Each landing leg of a drone ends on a skid, and this fitting joins the two 12 mm tubes at right angles, both bonded in. The skid's axis runs fore and aft, 13 mm above the ground; along it there is room for 110 mm to each side of the leg, and up the leg for 66 mm from the skid's axis. The leg leans 17.5° sideways, so a hard landing of about 740 N puts some 700 N along it and 220 N across it, and rough ground also pries it fore and aft. Wet grass and sunlight are normal, and 200 fittings are needed a year.

At 200 a year a mould isn't justified, and ASA stands sunlight, so I print the tee, solid.

It is printed with the leg's socket upright. A leg that is pried sideways tries to burst the socket's mouth, and in this position the layers run round it as hoops.

Both bores are 12.2 mm, which leaves room for epoxy, in 17 mm bodies with about 2.4 mm of wall. The leg enters 40.5 mm deep and stops 7.5 mm above the skid's axis. That leaves a 1.4 mm floor over the skid's bore. With a 12 × 1.5 mm leg tube, 700 N on 49 mm² presses it with 14 MPa, backed by the skid tube beneath.

The skid's sleeve is 70 mm long. A web 48 mm long at its foot tapers up into the socket, so fore-and-aft prying spreads along the skid. At 8.5 mm radius the sleeve clears the ground by 4.5 mm.

CAD program (CadQuery, mm):

```python
"""Skid tee."""

import cadquery as cq

LEG_D = 12
TEE_D = 17
TEE_L = 70
TEE_H = 48
TEE_FLOOR = 7.5
PRINT_PLAY = 0.2

bore = (LEG_D + PRINT_PLAY) / 2

web = (
    cq.Workplane("XY")
    .ellipse(TEE_D / 2 - 0.4, 24)
    .workplane(offset=TEE_H - 10)
    .ellipse(TEE_D / 2 - 0.4, TEE_D / 2 - 0.3)
    .loft(combine=True)
)
post = cq.Workplane("XY").circle(TEE_D / 2 - 0.1).extrude(TEE_H)

tee = (
    cq.Workplane("XZ")
    .circle(TEE_D / 2)
    .extrude(TEE_L / 2, both=True)
    .union(web)
    .union(post)
    .cut(cq.Workplane("XZ").circle(bore).extrude(TEE_L / 2, both=True))
    .faces(">Z")
    .workplane()
    .cskHole(2 * bore, 2 * (bore + 0.5), 90, depth=TEE_H - TEE_FLOOR)
)

result = tee
```
